Oil-filled body of a surface door closer, 40,000 a year. Datum: x from mid-length, y out from the door, z from the cylinder's axis.

- Piston, 31.975 mm, axis at y 30: lands span x 43 to 124.5 with the door shut. It moves 23.4 mm toward −x against springs 30 mm outside.
- Oil passes freely round the rear land for the first 16.6 mm.
- Pinion axis: x 68, y 24. Its M28 x 1 caps seat at z ±27, with 26.96 mm noses.
- M35 x 1.5 plugs seat at x ±139.5.
- M8 x 1 valve needles: two from the +x end at y 11, z ±15.5; one from below at x 22, y 8.5.
- Spring nut, 32.3 mm with flats 30.35 mm apart, slides without turning and stops at x −85.5.
- Four M6 countersunk door screws, 305 x 19 mm.
- Cover inside: x ±164, y 52; M3 screws at both ends, y 6.
- Pressure: 50 bar.

The body needs many passages, low mass and 40,000 copies, so it is die-cast in A380, then machined where pieces seat and oil flows.

The tube is 42 mm across, reaching y 51 under the cover. The bore is honed to 32 mm from the +x end to x 15, which keeps the rear land guided at full travel. Beyond it a 31 mm chamber clears the springs.

Grooves in the bore's crown and floor start at x 26.4, where the rear land's edge arrives after 16.6 mm. They leave 2.5 mm of the tube's wall: 5 MPa × 18.5 / 2.5 = 37 MPa.

The nut's room is cast with flats 30.6 mm apart and half a degree of draft, so it needs no broaching. One 27 mm cross bore takes both cap noses and keeps them in line. Pockets cored from the door side even out the metal. Two staked lugs at each needle's mouth stop it from being unscrewed completely.

CAD program (FreeCAD, mm):

```python
"""Housing. The door's face is y = 0 and the body lies towards -y: the brief's y 30 is -30 here."""

import math
import FreeCAD as App
import Part
from FreeCAD import Vector

COVER_H = 75
COVER_D = 54
COVER_DRAFT = 1
COVER_SCREW_Y = -6
PINION_X, PINION_Y = 68, -24
BORE, BORE_Y, BORE_END = 32, -30, 15  # the piston's bore, honed to H6, runs from the valve end to BORE_END
CHAMBER = 31  # round the springs; lower than the bore, so that air runs out of it
TUBE_R, TUBE_END, SKIRT, DIE_DRAFT = 21, 141, 2.5, 1.5
RAIL, PORT_BOSS, VALVE_BOSS, GALLERY_BOSS = 6.7, 6.4, 13, 9.5  # metal round the ports, the needles and the returns behind them
FOOT_END, FOOT_W, FOOT_T, RIB_W, RIB_T = 163.3, 36, 5.5, 9, 9.5  # the cover has 0.7 of room at each end
DOOR_HOLES = (305, 19)
PLUG_SEAT = 139.5
PLUG_D = 35
PLUG_PITCH = 1.5
PLUG_L = 11
PLUG_SPOT, PLUG_TAPPED, PLUG_DRILLED, TIP_TAPPED, TIP_DRILLED = 38.5, 13.5, 16, 7.5, 9
CAP_SEAT = 27
CAP_D = 28
CAP_PITCH = 1
BOSS_D = 36
CAP_TAPPED = 10.5
NECK = 3.5
MOUTH_PLAY = 0.2
LEAD_IN, LEAD_ANGLE = 0.9, 30  # at every edge that an O-ring passes
NUT_ROOM, ROOM_FLATS, ROOM_DRAFT = 32.6, 30.6, 0.5  # cast room whose two flats keep the adjusting nut from turning
GALLERY_Y, GALLERY_Z, GALLERY_D = -11, 15.5, 6.3
PORT_D, PORT_Z, PORT_L, PORT_BALL, BALL_GRIP = 2.5, 13, 24, 3, 0.07
SWEEP_X, LATCH_X = (119.8, 89.7), (124, 111.5)  # inlet and outlet
BACKCHECK_X, BACKCHECK_Y, BACKCHECK_FACE = 22, -8.5, 22
BACKCHECK_IN, BACKCHECK_OUT, OUT_SLOPE = (18.8, -3), 23, 10  # the outlet slants into the upper bypass groove
BYPASS_X, BYPASS_L, BYPASS_D, BYPASS_Z = 26.4, 26, 25, 6
NEEDLE_D, NEEDLE_PITCH, NEEDLE_MOUTH, NEEDLE_TAPPED = 8, 1, (9, 7.2), 15.6  # M8 x 1 under the O-ring's bore
NEEDLE_SEAT = 6.4
SEAT_FROM = 23.5
SEAT_TO = 29
NEEDLE_HEAD = 3.4
NEEDLE_TURNS, STAKE = 3, (3, 0.75)  # two staked lugs end the needle's way out, with its O-ring still in the bore
COLLAR_T = 3
SHIM_T = 1
NUT_T = 4
NUT_TRAVEL = 35


def sin(degrees):
    return math.sin(math.radians(degrees))


def cos(degrees):
    return math.cos(math.radians(degrees))


def tan(degrees):
    return math.tan(math.radians(degrees))


def plane(origin, x, normal):
    """The placement that takes x and z to the given directions."""
    x, normal = Vector(*x), Vector(*normal)
    return App.Placement(Vector(*origin), App.Rotation(x, normal.cross(x), normal, "ZXY"))


POINT = tan(31)  # height of a drill's point for each mm of radius
COLLAR_X = PLUG_L - PLUG_SEAT + SHIM_T
NUT_X = COLLAR_X + COLLAR_T + NUT_TRAVEL / 2
NUT_STOP = NUT_X + NUT_T + NUT_TRAVEL / 2
NEEDLE_SUNK = NEEDLE_MOUTH[1] - NEEDLE_HEAD  # when shut
DOOR = plane((0, 0, 0), (1, 0, 0), (0, -1, 0))
NEEDLE_MOUTHS = [plane((TUBE_END, GALLERY_Y, GALLERY_Z), (0, 0, 1), (1, 0, 0)),  # sweep
                 plane((TUBE_END, GALLERY_Y, -GALLERY_Z), (0, 0, 1), (1, 0, 0)),  # latch
                 plane((BACKCHECK_X, BACKCHECK_Y, -BACKCHECK_FACE), (1, 0, 0), (0, 0, -1))]  # backcheck
GALLERY_L = [TUBE_END - SWEEP_X[1] + 0.7, TUBE_END - LATCH_X[1] + 1, BACKCHECK_FACE + PORT_Z + 1.5]
PORT_MOUTHS = [*(plane((x, 0, z), (0, 0, 1), (0, 1, 0))
                 for x, z in (*((x, PORT_Z) for x in SWEEP_X), *((x, -PORT_Z) for x in LATCH_X), BACKCHECK_IN)),
               plane((BACKCHECK_OUT, 0, PORT_Z), (0, 0, 1), (-sin(OUT_SLOPE), cos(OUT_SLOPE), 0))]
PLUG_SEATS = [plane((side * PLUG_SEAT, BORE_Y, 0), (0, 1, 0), (side, 0, 0)) for side in (1, -1)]
CAP_SEATS = [plane((PINION_X, PINION_Y, side * CAP_SEAT), (1, 0, 0), (0, 0, side)) for side in (1, -1)]
FOOT_SEATS = [plane((i * DOOR_HOLES[0] / 2, -FOOT_T, k * DOOR_HOLES[1] / 2), (1, 0, 0), (0, -1, 0))
              for i in (1, -1) for k in (1, -1)]
FOOT_TIPS = [plane((side * FOOT_END, COVER_SCREW_Y, 0), (0, 1, 0), (side, 0, 0)) for side in (1, -1)]
CSK_D, M6_CLEAR = 13.44, 6.6  # ISO 10642 M6


def turned(profile):
    """The solid of revolution about z of a list of (radius, z)."""
    points = [Vector(r, 0, z) for r, z in profile]
    return Part.Face(Part.makePolygon(points + points[:1])).revolve(Vector(0, 0, 0), Vector(0, 0, 1), 360)


def placed(tool, plane):
    """The tool with its z = 0 on a plane."""
    tool = tool.copy()
    tool.Placement = plane
    return tool


def cylinder(d, depth):
    """A cylinder below z = 0."""
    return Part.makeCylinder(d / 2, depth, Vector(0, 0, -depth))


def tapered(width, height, depth, draft):
    """A rectangle at z = 0 that narrows upwards."""
    wires = []
    for z in (0, depth):
        x, y = width / 2 - z * tan(draft), height / 2 - z * tan(draft)
        wires.append(Part.makePolygon([Vector(x, y, z), Vector(-x, y, z), Vector(-x, -y, z), Vector(x, -y, z), Vector(x, y, z)]))
    return Part.makeLoft(wires, True, True)


def drafted(width, height, radius, depth, draft, centre=(0, 0)):
    """A rounded rectangle at y = 0 that narrows towards -y."""
    x, y = width / 2 - radius, height / 2 - radius
    wires = []
    for z in (0, depth):
        corners = [Part.makeCircle(radius - z * tan(draft), Vector(i * x, k * y, z), Vector(0, 0, 1), start, start + 90)
                   for i, k, start in ((1, 1, 0), (-1, 1, 90), (-1, -1, 180), (1, -1, 270))]
        edges = []
        for corner, following in zip(corners, corners[1:] + corners[:1]):
            edges += [corner, Part.makeLine(corner.Vertexes[-1].Point, following.Vertexes[0].Point)]
        wires.append(Part.Wire(edges))
    return placed(Part.makeLoft(wires, True, True), plane((centre[0], 0, centre[1]), (1, 0, 0), (0, -1, 0)))


def drilling(d, depth):
    """A drilled hole below z = 0, with the drill's point."""
    return turned([(0, 1), (d / 2, 1), (d / 2, -depth), (0, -depth - d / 2 * POINT)])


def countersunk(depth):
    """A hole for an M6 countersunk screw below z = 0."""
    return turned([(0, 0), (CSK_D / 2, 0), (M6_CLEAR / 2, (M6_CLEAR - CSK_D) / 2), (M6_CLEAR / 2, -depth), (0, -depth)])


def lead_in(d):
    """The cone at the mouth of a seal's bore, below z = 0."""
    r = d / 2 + LEAD_IN * tan(LEAD_ANGLE)
    return Part.makeCone(r, d / 2, LEAD_IN, Vector(0, 0, 0), Vector(0, 0, -1))


def gland(d, pitch, spot, tapped, drilled):
    """The port for a plug or cap below its seat: spot face, O-ring mouth, thread and tap drill."""
    mouth, core = (d + MOUTH_PLAY) / 2, (d - pitch) / 2
    return turned([(0, 3), (spot / 2, 3), (spot / 2, 0), (mouth, 0), (mouth, -NECK), (d / 2, -NECK),
                   (d / 2, -tapped), (core, -tapped), (core, -drilled), (0, -drilled)]).fuse(lead_in(2 * mouth))


def tube_ends():
    """The slab between the tube's two drafted ends."""
    return placed(tapered(2 * TUBE_END, 2 * COVER_H, COVER_D, COVER_DRAFT), DOOR)


def housing_outside():
    body = Part.makeCylinder(TUBE_R, 2 * TUBE_END, Vector(-TUBE_END, BORE_Y, 0), Vector(1, 0, 0))
    body = body.fuse(placed(tapered(2 * FOOT_END, FOOT_W, -BORE_Y, COVER_DRAFT), DOOR))  # plinth
    for mouth, length in zip(NEEDLE_MOUTHS[:2], GALLERY_L):  # bosses along the sweep and latch galleries
        for boss in (cylinder(VALVE_BOSS, SEAT_TO - 1),
                     cylinder(GALLERY_BOSS, length),
                     Part.makeSphere(GALLERY_BOSS / 2, Vector(0, 0, -length), Vector(0, 0, 1), -90, 0, 360)):
            body = body.fuse(placed(boss, mouth))
    body = body.common(tube_ends())
    body = body.fuse(drafted(2 * FOOT_END, FOOT_W, 3, FOOT_T, COVER_DRAFT))  # feet
    # ribs for the cover screws
    body = body.fuse(placed(tapered(2 * FOOT_END, RIB_W, RIB_T, COVER_DRAFT), DOOR))
    body = body.removeSplitter()
    head_room = Part.makeCone(CSK_D / 2 + 1, CSK_D / 2 + 1.4, RIB_T)
    for seat in FOOT_SEATS:
        body = body.cut(placed(head_room, seat))
    r, length = BOSS_D / 2 + 0.5, CAP_SEAT + 0.5
    bearing_boss = Part.makeCone(r, r - length * tan(DIE_DRAFT), length)
    for side in (1, -1):  # bearing bosses
        body = body.fuse(placed(bearing_boss, plane((PINION_X, PINION_Y, 0), (1, 0, 0), (0, 0, side))))
    # boss for the backcheck needle
    r, length = VALVE_BOSS / 2, BACKCHECK_FACE / 3
    needle_boss = Part.makeCone(r, r + length * tan(2 * DIE_DRAFT), length, Vector(0, 0, 0), Vector(0, 0, -1))
    return body.fuse(placed(needle_boss, NEEDLE_MOUTHS[2])).removeSplitter()


def housing_pockets():
    """What is cored out of the base between the skirts, the tube and the oil galleries."""
    wide, narrow, needle = FOOT_W / 2 - SKIRT, FOOT_W / 2 - RAIL, GALLERY_Z - VALVE_BOSS / 2
    sweep, latch = SWEEP_X[1] - RAIL / 2, LATCH_X[1] - RAIL / 2
    cores = []
    for x0, x1, z0, z1, depth in ((SKIRT - TUBE_END, -100, -wide, wide, 15),
                                  (SKIRT - 100, BACKCHECK_X - VALVE_BOSS / 2, -wide, wide, 15),
                                  (BACKCHECK_X + VALVE_BOSS / 2, sweep, -wide, wide, 15),
                                  (sweep - 10, latch, -wide, narrow, 14),
                                  (latch - 10, TUBE_END - SKIRT, -needle, needle, 12)):
        cores.append(drafted(x1 - x0, z1 - z0, 1.5, depth, 2 * DIE_DRAFT, ((x0 + x1) / 2, (z0 + z1) / 2)))
    pockets = cores[0].multiFuse(cores[1:]).removeSplitter()
    pockets = pockets.cut(Part.makeCylinder(TUBE_R - 1, 2 * TUBE_END, Vector(-TUBE_END, BORE_Y, 0), Vector(1, 0, 0)))
    pockets = pockets.cut(Part.makeCylinder(BOSS_D / 2 - 1, 2 * CAP_SEAT, Vector(PINION_X, PINION_Y, -CAP_SEAT)))
    # round the sweep's outlet
    r = PORT_BOSS / 2
    port_boss = Part.makeCone(r, r + 15 * tan(DIE_DRAFT), 15, Vector(0, 0, 0), Vector(0, 0, -1))
    return pockets.cut(placed(port_boss, PORT_MOUTHS[1]))


def nut_room():
    """The cored room in which the adjusting nut slides, with its two flats."""
    length = NUT_STOP + TUBE_END
    r = NUT_ROOM / 2
    room = placed(Part.makeCone(r, r + length * tan(ROOM_DRAFT), length),
                  plane((NUT_STOP, BORE_Y, 0), (0, 0, 1), (-1, 0, 0)))
    flat = tapered(4, NUT_ROOM, length, ROOM_DRAFT)
    for z in (ROOM_FLATS / 2 + 2, -ROOM_FLATS / 2 - 2):
        room = room.cut(placed(flat, plane((NUT_STOP, BORE_Y, z), (0, 0, 1), (-1, 0, 0))))
    return room


def housing_blank():
    """As machined, before the needles are staked in."""
    housing = housing_outside().cut(housing_pockets()).cut(nut_room())
    for d, depth in (CHAMBER, PLUG_SEAT - NUT_STOP + 0.5), (BORE, PLUG_SEAT - BORE_END):
        housing = housing.cut(placed(cylinder(d, depth), PLUG_SEATS[0]))
    for z in (BYPASS_Z, -BYPASS_Z):
        housing = housing.cut(Part.makeCylinder(BYPASS_D / 2, BYPASS_L, Vector(BYPASS_X, BORE_Y, z), Vector(1, 0, 0)))
    for seat in PLUG_SEATS:
        housing = housing.cut(placed(gland(PLUG_D, PLUG_PITCH, PLUG_SPOT, PLUG_TAPPED, PLUG_DRILLED), seat))
    for seat in CAP_SEATS:
        housing = housing.cut(placed(gland(CAP_D, CAP_PITCH, BOSS_D + 2, CAP_TAPPED, CAP_SEAT), seat))
    for mouth, length in zip(NEEDLE_MOUTHS, GALLERY_L):
        for d, depth in (NEEDLE_MOUTH, (NEEDLE_D, NEEDLE_TAPPED), (NEEDLE_SEAT, SEAT_TO), (GALLERY_D, length)):
            housing = housing.cut(placed(cylinder(d, depth), mouth))
        for tool in (lead_in(NEEDLE_MOUTH[0]), drilling(NEEDLE_D - NEEDLE_PITCH, SEAT_FROM)):
            housing = housing.cut(placed(tool, mouth))
    for mouth in PORT_MOUTHS:
        for tool in (drilling(PORT_BALL - BALL_GRIP, PORT_BALL), drilling(PORT_D, PORT_L)):
            housing = housing.cut(placed(tool, mouth))
    for seat in FOOT_SEATS:
        housing = housing.cut(placed(countersunk(FOOT_T), seat))
    for tip in FOOT_TIPS:  # M3
        housing = housing.cut(placed(cylinder(3, TIP_TAPPED), tip))
        housing = housing.cut(placed(drilling(2.5, TIP_DRILLED), tip))
    return housing


wide, thick = STAKE
housing = housing_blank()
for mouth in NEEDLE_MOUTHS:
    r = NEEDLE_MOUTH[0] / 2
    for x in (r, -r):
        lug = Part.makeBox(2 * thick, wide, thick, Vector(x - thick, -wide / 2, NEEDLE_TURNS - NEEDLE_SUNK))
        housing = housing.fuse(placed(lug, mouth))
for mouth in NEEDLE_MOUTHS:  # the punch's dents
    r = NEEDLE_MOUTH[0] / 2 + 1
    for x in (r, -r):
        dent = Part.makeBox(thick, wide, thick, Vector(x - thick / 2, -wide / 2, -thick))
        housing = housing.cut(placed(dent, mouth))

result = housing.removeSplitter()
Part.show(result)
```
